Background: cooled liquid leaves a chiller's plate heat exchanger low in the cabinet and rises to the supply port. The same point must let the circuit drain. The datum is the exchanger's outlet axis, at the outlet's shoulder.

Requirements:

- Screw on to the outlet, a horizontal G3/8 male thread 9 mm long that points rearward.
- Send the flow straight up on an axis 20 mm behind the shoulder, into a hose fitting with a G3/8 male thread 8 mm long.
- Feed a small drain hose to the left, through a fitting with a G1/4 male thread 8 mm long. The drain valve lies 40 mm below the datum.
- When drained, leave no coolant standing at the outlet.
- Carry 6 L/min at 5.5 bar; supply passages at least 8 mm.
- Water or ethylene glycol, -15 to +35 °C.
- Make 1,500 a year.

Three threads on three faces at right angles suit a plain block. It is sawn from square brass bar, then drilled and tapped from three sides. C360 cuts quickly and withstands the coolant.

The bar is 40 mm square because the rising line runs 20 mm behind the outlet's shoulder: with the passage in the middle of the bar, the front face meets the shoulder and needs no further cut to size. The block is 52 mm high.

The vertical passage is 15.25 mm across, the core of its own thread, and is drilled 43 mm deep from the top. The outlet joins it through an opening at least 12 mm across, where 6 L/min moves at no more than 100 cm³/s / 1.13 cm² = 0.9 m/s.

The drain port's axis lies 14 mm below the outlet's, while the outlet's thread reaches down only 8.3 mm. The coolant therefore falls clear of the outlet before the drain runs dry. Only a little stays in the bottom of the drilling.

The part in CadQuery (millimetres):

```python
"""Drain tee. The origin is where the outlet's axis crosses the rising line's, 20 mm behind the outlet's shoulder; X points right, Y rearward and Z up."""

import cadquery as cq

X, Y, Z = cq.Vector(1, 0, 0), cq.Vector(0, 1, 0), cq.Vector(0, 0, 1)
G14, G38 = (13.16, 1.337), (16.66, 1.337)  # ISO 228; made up with anaerobic sealant
CORES = {G14: 11.8, G38: 15.25}  # tap drills
TAPPED = {G14: 10, G38: 11}  # depth of each port's thread
DRILL_POINT, MOUTH = 0.3, 0.4  # of a drill's diameter; chamfer at a thread's mouth
GALLERY_Y = 464
BLOCK = 40
TEE_ZS, TEE_DRAIN_Y, TEE_DRAIN_Z, TEE_Y = (174, 226), 462, 186, GALLERY_Y - BLOCK / 2
EVAPORATOR = cq.Vector(141, 425, 286)  # middle of its back plate
EVAPORATOR_PORTS = (42, 172)
LOW_Z = EVAPORATOR.z - EVAPORATOR_PORTS[1] / 2


def passage(mouth, way, size, hole, *counterbores):
    """The space of one port. It has its mouth, its way in, its thread, then diameter and depth of the drilled hole and of its counterbores."""
    depth = TAPPED[size]
    points = [(0, 0), (0, size[0] / 2 + MOUTH), (MOUTH, size[0] / 2), (depth, size[0] / 2)]
    for d, end in (*counterbores, hole):
        points += [(depth, d / 2), (end, d / 2)]
        depth = end
    points.append((depth + DRILL_POINT * hole[0], 0))  # the drill's point
    plane = cq.Plane(origin=mouth, xDir=way, normal=(way.y, way.z, way.x))
    return cq.Workplane(plane).polyline(points).close().revolve(360, (0, 0), (1, 0))


DRAIN_TEE_HOLES = [(Z * (TEE_ZS[1] - LOW_Z), -Z, G38, (CORES[G38], 43)),  # up to the supply port
                   (Y * (TEE_Y - GALLERY_Y), Y, G38, (12, 20), (CORES[G38], 14)),  # evaporator
                   (cq.Vector(-BLOCK / 2, TEE_DRAIN_Y - GALLERY_Y, TEE_DRAIN_Z - LOW_Z), X, G14, (CORES[G14], 18))]  # to the drain

tee = (
    cq.Workplane("XY")
    .workplane(offset=TEE_ZS[0] - LOW_Z)
    .box(BLOCK, BLOCK, TEE_ZS[1] - TEE_ZS[0], centered=(True, True, False))
)
for hole in DRAIN_TEE_HOLES:
    tee = tee.cut(passage(*hole))

result = tee
```
